A robot's column turns over a greased gear room. A fixed cable tube, 70 mm in diameter, comes up through the middle of the room's lid, and grease must not follow it up. This part holds the seal between the turning lid and the standing tube.

- Seal: DIN 3760, 70 × 90 × 10 mm.
- Lid: 4.76 mm thick, with an 80 mm H7 bore on the tube's axis and four M4 threads on a 106 mm circle.
- The tube's sealing surface ends 15 mm above the lid.
- A heavy plate with a 150 mm hole surrounds the place.
- Motion: ±100° at up to 129°/s. No outside load.
- The seal must run true to the tube. 100 a year.

Everything about this part is round and centred on the tube, so it is turned from 6061 aluminium. It carries no load worth mentioning.

A spigot 4 mm high drops into the lid's 80 mm bore with 0.04 mm of play and centres the seal. It is shorter than the lid is thick, so it doesn't reach into the gear room. A spigot with play doesn't hold grease back, so the body is bedded on the lid in flange sealant. Above it the seal sits in a 90 mm bore, 10 mm deep. The floor left under the seal, at least 2 mm thick, is what it is pressed against. The hole in that floor is 72 mm, which leaves 1 mm all round the standing tube.

The body is 12 mm high, so the lip runs below the end of the tube's sealing surface. Its 120 mm outside diameter gives the four M4 heads a full seat outside the seal and stays 15 mm clear of the surrounding plate.

The part in CadQuery (millimetres):

```python
"""Seal housing."""

import cadquery as cq

CLEAR = {3: 3.4, 4: 4.5, 5: 5.5, 6: 6.6, 8: 9, 10: 11, 12: 13.5, 16: 17.5, 20: 22}
LEAD_IN = 0.8
SPIGOT_PLAY = 0.04
TUBE_D = 70
SEAL_D, SEAL_H, SEAL_HOUSING_D, SEAL_HOUSING_H, SEAL_PCD, SEAL_SPIGOT_D, SEAL_SPIGOT_H = 90, 10, 120, 12, 106, 80, 4  # DIN 3760 seal 70 x 90 x 10

housing = (
    cq.Workplane("XY")
    .circle(SEAL_HOUSING_D / 2)
    .extrude(SEAL_HOUSING_H)
    .faces("<Z")
    .workplane()
    .circle((SEAL_SPIGOT_D - SPIGOT_PLAY) / 2)
    .extrude(SEAL_SPIGOT_H)
    .faces(">Z")
    .workplane()
    .hole(TUBE_D + 2)
)

# An H7 bore with its lead-in.
housing = (
    housing.faces(">Z")
    .workplane()
    .circle(SEAL_D / 2)
    .cutBlind(-SEAL_H)
    .faces(">Z")
    .edges(cq.selectors.RadiusNthSelector(0))
    .chamfer(LEAD_IN)
)

# A bolt circle; its holes straddle the axes.
housing = (
    housing.faces(">Z")
    .workplane()
    .polarArray(SEAL_PCD / 2, 45, 360, 4)
    .hole(CLEAR[4], SEAL_HOUSING_H)
)

result = housing
```
